In a knee cutting guide, a bone plate slides up and down on a flat bar and locks at known heights. This is the bar. Datum: the M3 screw that fixes its upper end to the guide's body.

- The body's groove is 8.1 mm wide and ends 6.2 mm above the screw.
- The plate is 27 mm high, its middle 35 mm below the screw, and travels ±8 mm. Its channel is 8.08 mm wide and 5.15 mm deep.
- A sprung pawl in the plate comes from one side. It has three teeth, 0.44 mm wide and 2 mm apart, that reach in 0.6 mm. Positions every 1 mm.
- A 3 mm pin in the plate, 1.2 mm off centre away from the pawl, must limit the travel.
- The saw may push 50 N front to back, 36.5 mm above the screw.
- The guide is held to the bone with 3.2 mm pins.
- Steam at 134 °C. 60 bars are made a year.

Fine notches that a pawl enters after every adjustment wear if they are soft, so the bar is stainless 420, hardened to 45 HRC. It is milled from flat bar and the rack is sawn before hardening. The sliding edges are ground afterwards to 8 mm, which leaves 0.04 mm a side in the channel.

The bar is 5 mm thick and 71 mm long. It ends 65 mm below the screw, and the plate's lower edge reaches 56.5 mm at most.

Three teeth over ±8 mm need 21 notches, 1 mm apart. Each is 0.5 mm wide and 0.7 mm deep with straight sides, so a load along the bar can't push the pawl out.

A slot 19 mm long stops the 3 mm pin at ±8 mm. Beside it 4.2 mm of width remain. With the plate at its lowest, 50 N on a 66 mm lever gives about 190 MPa there, well within hardened 420. Two 4.8 mm holes lie on the centreline, 13 and 60 mm below the screw, and clear a bone pin by 0.8 mm a side. The upper one leaves only 3.2 mm of width, but the lever there is 49.5 mm, which gives about 186 MPa.

The model, in FreeCAD:

```python
"""Guide stem. Flat in x and y, with y up and its thickness along z; the pawl comes from -x.

y = 0 is the top of the guide's body, 17 above the screw. The constants with Z in their names are heights, so they are y here.
"""

import FreeCAD as App
import Part
from FreeCAD import Vector

CLEAR = {2: 2.4, 2.5: 2.9, 3: 3.4, 4: 4.5, 5: 5.5, 6: 6.6, 8: 9}
BONE_PIN = 3.2
STEM_W = 8
STEM_T = 5
STEM_ZS = (-82, -11)
STEM_HOLE_ZS = (-30, -77)
DEPTH_TRAVEL = 8
NOTCH_PITCH = 1
NOTCH_W = 0.5
NOTCH_DEPTH = 0.7
PAWL_TEETH = (-2, 0, 2)
SLIDER_Z = -52


def upright_slot(length, width, x, y):
    """The face of a slot along y, centred on (x, y), with its overall length."""
    r = width / 2
    h = length / 2 - r
    a, b = Vector(x + r, y - h, 0), Vector(x + r, y + h, 0)
    c, d = Vector(x - r, y + h, 0), Vector(x - r, y - h, 0)
    return Part.Face(Part.Wire([
        Part.LineSegment(a, b).toShape(),
        Part.Arc(b, Vector(x, y + h + r, 0), c).toShape(),
        Part.LineSegment(c, d).toShape(),
        Part.Arc(d, Vector(x, y - h - r, 0), a).toShape(),
    ]))


STEM_SCREW_Z = STEM_ZS[1] - 6
NOTCH_ZS = [SLIDER_Z + k * NOTCH_PITCH for k in range(PAWL_TEETH[0] - DEPTH_TRAVEL, PAWL_TEETH[-1] + DEPTH_TRAVEL + 1)]
STOP_PIN_X = 1.2

z0, z1 = STEM_ZS
stem = Part.makeBox(STEM_W, z1 - z0, STEM_T, Vector(-STEM_W / 2, z0, 0))
stem = stem.makeFillet(2.5, [e for e in stem.Edges if e.BoundBox.ZLength > STEM_T / 2])

cuts = [Part.makeBox(2 * NOTCH_DEPTH, NOTCH_W, STEM_T + 2, Vector(-STEM_W / 2 - NOTCH_DEPTH, z - NOTCH_W / 2, -1)) for z in NOTCH_ZS]
slot = upright_slot(2 * DEPTH_TRAVEL + 3, 3.1, STOP_PIN_X, SLIDER_Z)
cuts.append(slot.translated(Vector(0, 0, -1)).extrude(Vector(0, 0, STEM_T + 2)))
cuts += [Part.makeCylinder(BONE_PIN / 2 + 0.8, STEM_T + 2, Vector(0, z, -1)) for z in STEM_HOLE_ZS]
cuts.append(Part.makeCylinder(CLEAR[3] / 2, STEM_T + 2, Vector(0, STEM_SCREW_Z, -1)))

result = stem.cut(cuts).removeSplitter()
Part.show(result)
```
